One small part closes five shaft ends on a lifting machine: four pivot pins and the top of the steering stem.

- Pivot pins: 40 mm thick, in 40 mm holes through welded plates. The pin's end stands up to 0.8 mm proud of the plate. The part must seat on the pin and keep it from sliding out.
- Steering stem: 35 mm thick, ending 2 mm below the top of a 60 mm square block. The keyway in the block reaches 20.8 mm from the axis. Here the part seats on the block and draws the stem up with about 10 kN.
- All five shafts have an M10 thread on the axis. The screw is countersunk and may not stand proud.
- Outdoors, greasy.
- 1,000 a year.

Five places share one disc, so the largest demand at each point sets the size. It must overlap a 40 mm hole and also reach past a keyway at 20.8 mm. A diameter of 50 mm does both, with 5 mm of overlap round the pin and 4 mm beyond the keyway.

The thickness comes from the screw. An M10 countersunk head needs a 22.4 mm sink, 5.7 mm deep. In 8 mm that leaves 2.3 mm of straight hole below the cone.

On the steering block the disc spans the open bore. At 10 kN it bends to roughly 200 N/mm² at the edge of the hole, which C45 bears.

It is turned from bar, with the 11 mm hole and the sink in the same chucking, and zinc-plated. The outer edge has a 1 mm chamfer for the hands that grease the pins.

The part in CadQuery (millimetres):

```python
"""Large cap."""

import cadquery as cq

LEAD = 1  # lead-in chamfer
CLEAR = {3: 3.4, 4: 4.5, 5: 5.5, 6: 6.6, 8: 9, 10: 11, 12: 13.5, 16: 17.5, 20: 22}
PIN_HEAD = {16: (24, 5), 30: (38, 4), 40: (50, 6)}  # across, high
PIN_CAP = {16: (5, 6), 30: (4, 6), 40: (8, 10)}  # thickness, screw

d = 40

r, (t, screw) = PIN_HEAD[d][0] / 2, PIN_CAP[d]
hole, sink = CLEAR[screw] / 2, 1.12 * screw

result = (
    cq.Workplane("XY")
    .circle(r)
    .extrude(t)
    .faces(">Z")
    .edges()
    .chamfer(LEAD)
    .faces(">Z")
    .workplane()
    .cskHole(2 * hole, 2 * sink, 90)
)
```
